- Body of a loader's coupler block: holds two coupler cartridges and a drain nipple, and joins them to the loader's lines.
- Datum: drain axis x = 0; y runs back from the left cavity's face.
- Cavities at x = -60, y = 0 and x = 60, y = 40: collar seat 53.5 x 1.5 deep, M48x1.5 for 17, bore 45 to depth 47.5, bore 30 to 55.5.
- Behind each, on its axis: ISO 6149-1 M22x1.5 port, 19 deep.
- Drain: the same thread in front, seat at y = 3.5; G3/8 behind.
- Vented oil gathers at 27 to 47 deep in each cavity and must reach the drain.
- M10 bolts, vertical, at (-22.5, 50.5) and (22.5, 65.5).
- Forward-facing M6 threads at x = 100, y = 40, 12.5 above and below the axes.
- 350 bar in the 30 bores and the ports behind them; 10 bar elsewhere.
- Room: 220 wide, 80 high. Mud and salt.
- 4,000 a year.

Three parallel bores, two bolts and a bracket have to hang together. Cut from steel, the 198 x 116 x 70 outline would be a 12.6 kg billet, so at 4,000 a year a pattern pays: sand-cast ductile iron, machined and zinc plated.

The parting runs through the axes, where round barrels draw freely; bosses and webs have 3° draft. Main barrels are 62 across. Around the 30 bore, 350 bar gives 35 x (31² + 15²) / (31² - 15²) = 56 MPa. Their length of 76 takes the 55.5 cavity and the 19 port in line.

The feet lie 33 below the axes, 2 clear of the barrels. Counterbores 11 deep sink the M10 heads.

Two 7 mm cross passages carry vented oil to the drain. The right one is drilled through its cavity. The left one starts in the drain barrel's right side and slants by 13°, so that the drill passes in front of the right barrel. M8x1 plugs close both entries.

The model, in build123d:

```python
"""Block."""

from functools import cache
from math import radians, sqrt, tan
from build123d import *

AXIS_HEIGHT = 33  # feet stand clear of the barrels
DRAFT, EAR_DRAFT, STOCK, BLEND, EDGE_R = 3, 1.5, 2.5, 4.5, 2
SPACING, STAGGER = 120, 40
BARRELS = [(-SPACING / 2, 0), (SPACING / 2, STAGGER)]
BARREL_D, BARREL_SHOULDER, REAR_D, BARREL_LENGTH, FACED_D = 62, 56.5, 48, 76, 63
MOUTHS = [[(BARREL_D - 3, -STOCK, 0), (BARREL_D, 3.5, 0)], [(BARREL_D, -STOCK, 6)]]  # one tapered, one rounded
DRAIN_BARREL_D, DRAIN_FRONT, DRAIN_BACK = 39, 1.5, 95
WEB_HALF, WEBS = 13, [(19, 74), (STAGGER + 0.5, 90)]
BOLTS = [(-22.5, 50.5), (22.5, 65.5)]
BOSS_D, BOSS_TOP, WAIST_R = 32.5, 37, 20
BOLT_D, COUNTERBORE_D, COUNTERBORE_DEPTH, COUNTERBORE_R = 11, 25.5, 11, 1.5
EAR_TIP, EAR_HALF, EAR_ROOT_HALF, EAR_THICK = 107, 21, 30, 13
EAR_THREAD, EAR_SINK_D, EAR_HOLES = (6, 1), 8, [(100, -12.5), (100, 12.5)]
CAVITY_THREAD, CAVITY_TAPPED, CAVITY_DRILLED = (48, 1.5), 17, 19.5
CAVITY_D, CAVITY_STEP, CAVITY_DEPTH, FEED_D = 45, 47.5, 55.5, 12.5
PORT_THREAD, PORT_TAPPED, PORT_DEPTH = (22, 1.5), 16.5, 19  # ISO 6149-1 ports for adapters and nipple
PORT_SEAT_D, PORT_SEAT_DEPTH, PORT_SEAT_ANGLE = 23.8, 2.4, 15  # ISO 6149-1 sealing cone
PORT_THROAT_D = PORT_SEAT_D - 2 * PORT_SEAT_DEPTH * tan(radians(PORT_SEAT_ANGLE))
RECESS_D, RECESS_DEPTH, SPOT_D, SPOT_DEPTH = 29, 2, 53.5, 1.5  # sunk seats of the nipple and of the cartridges
TANK_THREAD, TANK_TAPPED, TANK_DEPTH = (16.66, 1.337), 13, 17  # ISO 1179 G3/8 drain port
CAVITY_LEAD = 1.3  # length of the seals' 30 degree lead-ins
CROSS_D = 7
PLUG_THREAD = (8, 1)
PLUG_TAPPED = 10.5
PLUG_SPOT_D, CROSS_SLANT = 11, 13  # slanted, the left passage's drill clears the right barrel
CROSSINGS = [(Pos(18, 27.5) * Rot(Z=-CROSS_SLANT) * Rot(Y=90), 61), (Pos((SPACING + BARREL_D) / 2, STAGGER + 38) * Rot(Y=90), 91)]
PISTON_D = 30


def turned(*outline, mode=Mode.ADD, on=Plane.XY):
    """Revolves an outline of (diameter, z) corners about the plane's z; a third number chamfers that corner,
    or rounds it if negative."""
    with BuildSketch(Plane(on.origin, x_dir=on.x_dir, z_dir=-on.y_dir)) as section:
        Polygon(*[(d / 2, z) for d, z, *_ in outline], align=None)
        for d, z, size in (corner for corner in outline if len(corner) == 3):
            (chamfer if size > 0 else fillet)(section.vertices().sort_by_distance((d / 2, z, 0))[0], abs(size))
    revolve(section.sketch, Axis(on.origin, on.z_dir), mode=mode)


def facing(x, y, way=-1):
    """A plane on the block whose z points out of its front (-1) or its back (1)."""
    return Plane((x, y, 0), x_dir=(1, 0, 0), z_dir=(0, way, 0))


def blend_in(part, shape, radius):
    """Joins a shape to the casting with a fillet all round its root."""
    before = part.part
    add(shape)
    fillet(new_edges(before, shape, combined=part.part), radius)


def web(x, front, back):
    lean = WEB_HALF * tan(radians(DRAFT))
    with BuildPart() as part:
        with BuildSketch(Plane.YZ) as section:
            Polygon((front, 0), (front + lean, -WEB_HALF), (back - lean, -WEB_HALF),
                    (back, 0), (back - lean, WEB_HALF), (front + lean, WEB_HALF), align=None)
            fillet(section.vertices().group_by(Axis.Y)[1], WEB_HALF)
            fillet(section.vertices().filter_by(lambda v: abs(v.Y) > WEB_HALF / 2), 3)
        extrude(amount=x)
    return part.part


def bolt_bosses():
    """Two bosses and the waist between them, drafted both ways from the parting."""
    a, b = (Vector(bolt) for bolt in BOLTS)
    half, radius = (b - a).length / 2, BOSS_D / 2 + BOSS_TOP * tan(radians(DRAFT))
    reach = sqrt((radius + WAIST_R) ** 2 - half**2)
    with BuildPart() as part:
        with BuildSketch(Plane((a + b) / 2, x_dir=b - a, z_dir=(0, 0, 1))) as plan:
            with GridLocations(2 * half, 0, 2, 1):
                Circle(radius)
            Polygon((-half, 0), (0, -reach), (half, 0), (0, reach), align=None)
            with GridLocations(0, 2 * reach, 1, 2):
                Circle(WAIST_R, mode=Mode.SUBTRACT)
        extrude(amount=BOSS_TOP)
        draft(part.faces().filter_by(GeomType.CYLINDER), Plane.XY, DRAFT)
        fillet(part.edges().group_by(Axis.Z)[-1], EDGE_R)
        mirror(about=Plane.XY)
        split(bisect_by=Plane.XY.offset(-AXIS_HEIGHT - STOCK))
    return part.part


def ear():
    root, front, back, lean = SPACING / 2, STAGGER - STOCK + 0.3, STAGGER + EAR_THICK, tan(radians(EAR_DRAFT))
    with BuildPart() as part:
        with BuildSketch(Plane.XZ) as outline:
            Polygon((root, 0), (EAR_TIP, 0), (EAR_TIP - lean * EAR_HALF, EAR_HALF), (root, EAR_ROOT_HALF), align=None)
            fillet(outline.vertices().sort_by(Axis.X)[2], BLEND)
        extrude(amount=-2 * back)
        with BuildSketch(Plane.YZ):
            Polygon((front, 0), (back, 0), (back - lean * BOSS_TOP, BOSS_TOP), (front + lean * BOSS_TOP, BOSS_TOP), align=None)
        extrude(amount=2 * EAR_TIP, mode=Mode.INTERSECT)
        cheeks = part.faces().sort_by(SortBy.AREA)[-2:]
        fillet(cheeks.edges().filter_by(lambda e: e.center().Z > 1 and e.center().X > root + 1), 3)
        mirror(about=Plane.XY)
    return part.part


def barrel(x, front, back, *outline):
    """A cast barrel along y through (diameter, y, corner radius), with drafted stock on both ends."""
    lean = tan(radians(DRAFT)) / 2
    side = -1 if x < 0 else 1
    with BuildSketch(Plane((x, front, 0), x_dir=(side, 0, 0), z_dir=(0, 0, side))) as section:
        Polygon((0, -STOCK - lean * outline[0][0]), *[(d / 2, y) for d, y, _ in outline],
                (0, back - front + STOCK + lean * outline[-1][0]), align=None)
        for d, y, radius in outline:
            if radius:
                fillet(section.vertices().sort_by_distance((d / 2, y, 0))[0], radius)
    revolve(section.sketch, Axis((x, 0, 0), (0, 1, 0)))


@cache
def casting():
    """The block as it leaves the sand."""
    length = DRAIN_BACK - DRAIN_FRONT
    with BuildPart() as part:
        for (x, y), mouth in zip(BARRELS, MOUTHS):
            barrel(x, y, y + BARREL_LENGTH, *mouth, (BARREL_D, BARREL_SHOULDER, 3),
                   (REAR_D, BARREL_SHOULDER + 5, 2 * BLEND), (REAR_D, BARREL_LENGTH + STOCK, 6))
        barrel(0, DRAIN_FRONT, DRAIN_BACK, (DRAIN_BARREL_D - 4, -STOCK, 0), (DRAIN_BARREL_D, 4, 0), (DRAIN_BARREL_D, length + STOCK, 5))
        for (x, _), span in zip(BARRELS, WEBS):
            blend_in(part, web(x, *span), BLEND)
        blend_in(part, bolt_bosses(), 3)
        blend_in(part, ear(), EDGE_R)
    return part.part


def tap_drill(thread):
    return round(thread[0] - thread[1], 1)


def sink(on, d, depth, mode=Mode.ADD):
    with BuildSketch(on) as mouth:
        Circle(d / 2)
    extrude(mouth.sketch, -depth, mode=mode)


def cavity(on):
    thread, pitch = CAVITY_THREAD
    turned((0, 0), (SPOT_D, 0), (SPOT_D, -SPOT_DEPTH), (thread + 1, -SPOT_DEPTH), (thread, -SPOT_DEPTH - 0.5),
           (thread, -CAVITY_TAPPED), (thread - pitch, -CAVITY_TAPPED),
           (thread - pitch, -CAVITY_DRILLED), (CAVITY_D, -CAVITY_DRILLED - CAVITY_LEAD), (CAVITY_D, -CAVITY_STEP),
           (PISTON_D + pitch, -CAVITY_STEP), (PISTON_D, -CAVITY_STEP - CAVITY_LEAD), (PISTON_D, -CAVITY_DEPTH),
           (FEED_D, -CAVITY_DEPTH), (FEED_D, -BARREL_LENGTH), (0, -BARREL_LENGTH), on=on)


def seal_port(on):
    d, core = PORT_THREAD[0], tap_drill(PORT_THREAD)
    turned((0, 0), (PORT_SEAT_D, 0), (PORT_THROAT_D, -PORT_SEAT_DEPTH), (d, (d - PORT_THROAT_D) / 2 - PORT_SEAT_DEPTH),
           (d, -PORT_TAPPED), (core, -PORT_TAPPED), (core, -PORT_DEPTH), (0, -PORT_DEPTH), on=on)


with BuildPart() as part:
    add(casting())
    split(bisect_by=Plane.XY.offset(-AXIS_HEIGHT))
    with BuildPart(mode=Mode.SUBTRACT) as cuts:
        with Locations(*BOLTS), Locations((0, 0, BOSS_TOP)):
            Cylinder(COUNTERBORE_D / 2, 2 * COUNTERBORE_DEPTH)
            fillet(cuts.edges().group_by(Axis.Z)[0], COUNTERBORE_R)
            Cylinder(BOLT_D / 2, 4 * BOSS_TOP)
        for x, y in BARRELS:
            sink(facing(x, y), FACED_D, -2 * STOCK)
            sink(facing(x, y + BARREL_LENGTH, 1), FACED_D, -2 * STOCK)
            cavity(facing(x, y))
            seal_port(facing(x, y + BARREL_LENGTH, 1))
        sink(facing(EAR_TIP - EAR_HALF, STAGGER), FACED_D, -2 * STOCK)
        for x, z in EAR_HOLES:
            d = EAR_THREAD[0]
            turned((0, 0), (EAR_SINK_D, 0), (d, (d - EAR_SINK_D) / 2), (d, -EAR_THICK), (0, -EAR_THICK),
                   on=facing(x, STAGGER).shift_origin((x, STAGGER, z)))
        # Drain channel from the nipple to the rear port, and the cross passages from both cavities into it
        front, back = facing(0, DRAIN_FRONT), facing(0, DRAIN_BACK, 1)
        for end in (front, back):
            sink(end, DRAIN_BARREL_D + 2, -2 * STOCK)
        sink(front, RECESS_D, RECESS_DEPTH)
        sink(front, FEED_D, DRAIN_BACK)
        seal_port(front.offset(-RECESS_DEPTH))
        sink(back, TANK_THREAD[0], TANK_TAPPED)
        sink(back, tap_drill(TANK_THREAD), TANK_DEPTH)
        for entry, depth in CROSSINGS:
            sink(Plane(entry), PLUG_SPOT_D, -BLEND)
            sink(Plane(entry), PLUG_THREAD[0], PLUG_TAPPED)
            sink(Plane(entry), CROSS_D, depth)

result = part.part
```
